Each end of a battery rack's rail needs a joint to a post, 4800 a year. This part is that joint. Take the point midway between its two M8 bolts as datum: they stand 20 mm above and below it and have flanges 18 mm across. The post's face reaches 25 mm to either side. The rail, 28 mm high, starts 27 mm inward and is welded to the back of this part.

When the rack is pushed lengthwise, the joint passes 37 N m in its own plane. A hand on the rail adds 125 N square to it. If the bolts slip, the joint must soon come to a stop. It is also part of the rack's earth path.

The bolts need height and the rail doesn't, so the plate flares: 60 mm high at the post, then tapering over 32 mm to the rail's 28 mm. The taper starts at the post's edge. This leaves 30 mm of overlap on the rail for welding.

It is laser-cut from 3 mm S235. Where the rail starts, the plate is still 58 mm high: 37 N m gives 22 N/mm² in its plane, and, with the bolts taken as a hinge, 125 N at 27 mm adds 39 N/mm² across it.

The holes are 9 mm, so a slipping joint turns only 1.4° before the shanks bear. They also locate the plate in the welding jig and so set the rail's span. Both faces round them are masked from the coat, for earth contact and lasting bolt tension. The outer end stops 6 mm short of the post's edge.

The model, in build123d:

```python
"""Rail plate. Origin: between the bolts, on the face toward the upright; the nose points to +x."""

from build123d import *

UPRIGHT_W = 50
RAIL_H = 28
PLATE_T = 3
PLATE_H = 60
PLATE_HEEL = 19  # from the bolts to the square end
PLATE_R = 1.5  # at the heel
PLATE_SHOULDER = UPRIGHT_W / 2  # from the bolts to where the taper begins
PLATE_TAPER = 32
PLATE_NOSE = PLATE_SHOULDER + PLATE_TAPER
BOLT_PITCH = 40
BOLT_HOLE_D = 9  # ISO 273 medium: the shanks stop a joint that slips; the welding jig pins these holes, which set the span

half = [(-PLATE_HEEL, -PLATE_H / 2), (PLATE_SHOULDER, -PLATE_H / 2), (PLATE_NOSE, -RAIL_H / 2)]
with BuildPart() as plate:
    with BuildSketch() as outline:
        Polygon(*half, *[(x, -y) for x, y in reversed(half)], align=None)
        fillet(outline.vertices().group_by(Axis.X)[0], PLATE_R)
        with GridLocations(0, BOLT_PITCH, 1, 2):
            Circle(BOLT_HOLE_D / 2, mode=Mode.SUBTRACT)
    extrude(amount=PLATE_T)

result = plate.part
```
